A block of cabinets hangs from the crane by bolts through its roof, and this piece brings that pull into the top edge of a 2 mm side plate. Measured from the plate's inner face, its top edge and the cabinet front, a 3/8-inch lifting bolt passes 18.5 mm from the face at 242 mm from the front and pulls upward with up to 3,200 N, prying included; the roof sheet lies level with the top edge and is held by #10-32 screws 16 mm from the face, at 34, 170 and 356 mm. Screw tips of an end plate come through the side plate 12.5 mm below the top at 30 and 205 mm, the space runs from 17 to 377 mm, and left and right sides together take 4,000 a year.

The lifting bolt pulls on a flange that stands out from the side plate, so bending at the flange's root decides the section. I take a rolled 30 × 20 × 5 mm angle, sawn to 346 mm, with the 20 mm leg on the plate.

From the bolt to the leg is 18.5 - 5 = 13.5 mm. If the pull spreads over 45 mm of flange, the stress is 3,200 × 13.5 / (45 × 5² / 6) = 230 MPa. S355 keeps a factor of 1.5 on yield; S235 would keep almost none.

The 5 mm flange also holds six turns of #10-32 thread, so the roof screws go straight into tapped holes. Clearance holes of 7 mm in the leg admit the end plate's screw tips. All holes are mirrored about the middle, so one drilling jig and one piece serve both sides.

The model, in CadQuery:

```python
"""Top angle. Drawn upside down, with x = 0 on the side plate's inner face and y = 0 at mid-length, 195 mm from the cabinet front. Welded along the top of a side plate, it takes the top plate's screws, and the block hangs on its weld nut."""

import cadquery as cq

HEIGHT = 2286
SHEET, THIN = 2, 1.5
NO_10 = 4.83
CLEAR_14 = 7  # hole for 1/4-20
CLEAR_38 = 10.5  # hole for 3/8-16
SIDE_TOP = HEIGHT - THIN
TOP_ANGLE, TOP_ANGLE_T, TOP_ANGLE_LENGTH, TOP_ANGLE_Y = (30, 20), 5, 346, 195  # rolled angle
WIREWAY_Z = (77, HEIGHT - 77)  # middles of the horizontal wireways
CLOSING_Y = (30, 205, 369)  # columns of the closing plates' screws
CLOSING_RISE = 63
TOP_SCREW_X, TOP_SCREW_Y = 18, (34, 170, 356)
LIFT_BOLT_Y = 242
LIFT_BOLT_X = 20.5  # the weld nut stands on the flat between the top angle's root and its toe, a flat toward each


def doubled(middle, *places):
    """Places along an angle or bracket, mirrored about its middle so that it serves either side."""
    return [way * (place - middle) for place in places for way in (-1, 1)]


TOP_ANGLE_THREADS = [(TOP_SCREW_X - SHEET, y) for y in doubled(TOP_ANGLE_Y, *TOP_SCREW_Y[:2])]
TOP_ANGLE_BOLTS = [(LIFT_BOLT_X - SHEET, y) for y in doubled(TOP_ANGLE_Y, LIFT_BOLT_Y)]
TOP_ANGLE_TIPS = [(y, SIDE_TOP - WIREWAY_Z[1] - CLOSING_RISE) for y in doubled(TOP_ANGLE_Y, *CLOSING_Y[:2])]

(flange, leg), t = TOP_ANGLE, TOP_ANGLE_T
angle = (
    cq.Workplane("XZ")
    .polyline([(0, 0), (flange, 0), (flange, t), (t, t), (t, leg), (0, leg)])
    .close()
    .extrude(TOP_ANGLE_LENGTH / 2, both=True)
)
angle = angle.cut(cq.Workplane("XY").pushPoints(TOP_ANGLE_THREADS).circle(NO_10 / 2).extrude(t))  # tapped
angle = angle.cut(cq.Workplane("XY").pushPoints(TOP_ANGLE_BOLTS).circle(CLEAR_38 / 2).extrude(t))
# room for the tips of a closing plate's screws
angle = angle.cut(cq.Workplane("YZ").pushPoints(TOP_ANGLE_TIPS).circle(CLEAR_14 / 2).extrude(t))

result = angle
```
